Two webcams stand above a robot's deck, each on a ball head, and each head needs a post under it.

- Foot: the deck's top. An M5 x 16 screw comes up from below, through 7.2 mm of deck and stiffener.
- Head: its seat lies 57.5 mm above the deck. Its base is 22 mm across, with a 1/4-20 UNC socket 6 mm deep; by ISO 1222 a stud may stand out no more than 4.7 mm.
- Load: visitors push the camera sideways with 30 N, 127 mm above the deck, and nothing may bend.
- The post must not come loose when the head is screwed on or off.
- Visible, so it should look neat and not rust indoors.
- 400 a year.

A length of 9 mm bright bar does this with no turning on its outside: cut, faced to 57.5 mm, tapped at both ends and blackened. Free-cutting 11SMnPb30 suits the tapping.

The diameter comes from the upper thread. Beside 1/4-20 UNC, 9 mm leaves a wall of 1.3 mm; 8 mm would leave 0.8 mm. At the foot, 30 N x 127 mm = 3.8 N m acts on the section round the M5 thread: 3,800 / 65 mm³ = 58 MPa, well within this steel.

Both threads are 12 mm deep in holes drilled 15 mm. The M5 screw enters by 8.8 mm; it goes in tight and with threadlocker, because unscrewing the head also turns the post in the direction that loosens it from this screw. In the top goes a half-inch set screw, fixed with threadlocker so that the head comes off it and not the set screw out of the post. With 4.7 mm standing out, 8 mm stay in the post. A separate stud also spares me turning and threading one on the bar.

The part in OpenSCAD (millimetres):

```openscad
// Camera post.

$fn = 96;

TRIPOD_D = 6.35;
PITCH = 0.8;  // M5
POST_D = 9;
POST_H = 57.5;
POST_TAPPED = 12;  // at both ends
POST_DRILLED = 15;
TRIPOD_DRILL = 5.1;
eps = 0.01;

// Blind hole that runs down from z = 0 and ends in a 118 degree point.
module drilled(d, depth) {
    rotate_extrude()
        polygon([
            [0, eps],
            [0, -depth - d / 2 / tan(59)],
            [d / 2, -depth],
            [d / 2, eps]
        ]);
}

// Drilled hole with its thread bored to the nominal diameter, down from z = 0.
module tapped(d, drill) {
    drilled(drill, POST_DRILLED);
    translate([0, 0, -POST_TAPPED])
        cylinder(d = d, h = POST_TAPPED + eps);
}

difference() {
    cylinder(d = POST_D, h = POST_H);
    translate([0, 0, POST_H])
        tapped(TRIPOD_D, TRIPOD_DRILL);  // 1/4-20 UNC
    mirror([0, 0, 1])
        tapped(5, 5 - PITCH);  // M5
}
```
